- What it does: front of a water purifier's cabinet; the door hangs on it and cartridges pass through it.
- Datum: x from mid-width, z up from the bench, y back from the base's front edge.
- Base: rim's inner face y = 1, floor top z = 9. Left wall: inner face x = -123. Lid: underside z = 395.
- Lift-out right panel: inner face x = 122; its lip passes in front of y = 0.4 and ends at x = 117.
- Cartridges leave straight forward, within x = -97 to 102 and z = 31 to 365.
- Two door hinges: M3 screws at x = -112, z = 50.5, 59.5, 320.5 and 329.5.
- Door magnet, 12 mm across, 15 N: lands at (109, 262), y = 1.
- Door strap: M3 screw at (-66, 374.5). Its other screw, on the door at (-50, 374.5), is driven from behind the frame.
- Cable grommet for a 10 mm hole: (-112, 130).
- Splashes, ethanol wipes; 2,000 a year.

Steel settles itself here, because the door's magnet needs something to hold. The frame is 1 mm sheet, laser-cut, folded and powder-coated after welding.

The opening is 206 x 338 mm, centred at z = 198. It leaves 1 mm beside the widest cartridge and about 2 mm above and below, which is tight but enough for a straight pull. More width would take the magnet's landing: its disc already starts at the opening's edge, x = 103.

What remains is a narrow border, so it is folded on three sides. The 15 mm left leg lies on the wall for spot welds, the right leg makes a post 0.6 mm clear of the lift-out panel, and the top ledge carries the lid at z = 395.

Hinge and strap screws go into press-in M3 nuts, in 4.2 mm holes. An 8 mm hole at (-50, 374.5) lets a screwdriver reach the strap's screw on the door.

CAD program (FreeCAD, mm):

```python
"""Frame."""

import math

import FreeCAD as App
import Part
from FreeCAD import Vector

X, Y, Z = Vector(1, 0, 0), Vector(0, 1, 0), Vector(0, 0, 1)
CLINCH_M3 = 4.2
WIDTH = 250
HEIGHT = 396
FOOT_H = 8
SHEET = 1
BEND = 2
PLAY = 0.6
RETURN = 15
LEFT = 2 * SHEET - WIDTH / 2
POST = -LEFT - SHEET - PLAY  # the post's outer face, PLAY clear of the lift-out panel
PANEL_LOW, PANEL_TOP = FOOT_H + BEND, HEIGHT - SHEET - BEND
PANEL_H, PANEL_MID = PANEL_TOP - PANEL_LOW, (PANEL_TOP + PANEL_LOW) / 2
OPENING = (206, 338)
HINGE_X = -124.5
HINGE_Z = (65, 335)
LEAF_HOLES = [(12.5, 5.5), (12.5, 14.5)]
BRACKET_Y = -10
STRAP_AT = (-66, 374.5)
STRAP_STAGGER = 16
GROMMET_HOLE, FRAME_GROMMET = 10, Vector(-112, SHEET, 130)
FRAME_LEAF_SCREWS = [Vector(HINGE_X + x, SHEET, z - down) for z in HINGE_Z for x, down in LEAF_HOLES]
STRAP_ON_FRAME, STRAP_ON_DOOR = Vector(STRAP_AT[0], SHEET, STRAP_AT[1]), Vector(STRAP_AT[0] + STRAP_STAGGER, BRACKET_Y, STRAP_AT[1])


def flange(middle, out, up, length, height, t=SHEET):
    """A bend of inner radius t and its leg, on a sheet's outer edge."""
    along = out.cross(up)
    start = middle - along * (length / 2)

    def at(x, y):
        return start + out * x + up * y

    c = math.sqrt(0.5)
    outer = Part.Arc(at(0, 0), at(2 * t * c, 2 * t * (1 - c)), at(2 * t, 2 * t)).toShape()
    leg = Part.makePolygon([at(2 * t, 2 * t), at(2 * t, height), at(t, height), at(t, 2 * t)])
    inner = Part.Arc(at(t, 2 * t), at(t * c, t * (2 - c)), at(0, t)).toShape()
    end = Part.makeLine(at(0, t), at(0, 0))
    section = Part.Face(Part.Wire([outer] + leg.Edges + [inner, end]))
    return section.extrude(along * length)


def upright(y, inward, left, left_leg):
    """An upright panel with a leg at the left, a post at the right and a ledge for the lid."""
    panel = Part.makeBox(
        POST - left - 2 * BEND, SHEET, PANEL_H,
        Vector(left + BEND, min(y, y + inward.y * SHEET), PANEL_LOW),
    )
    return panel.multiFuse([
        flange(Vector(left + BEND, y, PANEL_MID), -X, inward, PANEL_H, left_leg),
        flange(Vector(POST - BEND, y, PANEL_MID), X, inward, PANEL_H, RETURN),
        flange(Vector(0, y, PANEL_TOP), Z, inward, WIDTH - 2 * RETURN, RETURN),
    ]).removeSplitter()


def hole(p, radius):
    """A cutter through the front sheet."""
    return Part.makeCylinder(radius, 3 * SHEET, Vector(p.x, 0, p.z), Y)


frame = upright(SHEET, Y, LEFT, RETURN)

opening = Part.makeBox(
    OPENING[0], 3 * SHEET, OPENING[1],
    Vector(-OPENING[0] / 2, 0, (HEIGHT - OPENING[1]) / 2),
)
opening = opening.makeFillet(8, [e for e in opening.Edges if e.BoundBox.YLength > SHEET])

cutters = [opening]
cutters += [hole(p, CLINCH_M3 / 2) for p in FRAME_LEAF_SCREWS + [STRAP_ON_FRAME]]
cutters.append(hole(FRAME_GROMMET, GROMMET_HOLE / 2))
cutters.append(hole(STRAP_ON_DOOR, 4))  # gives access to the strap's screw on the door

result = frame.cut(cutters)
Part.show(result)
```
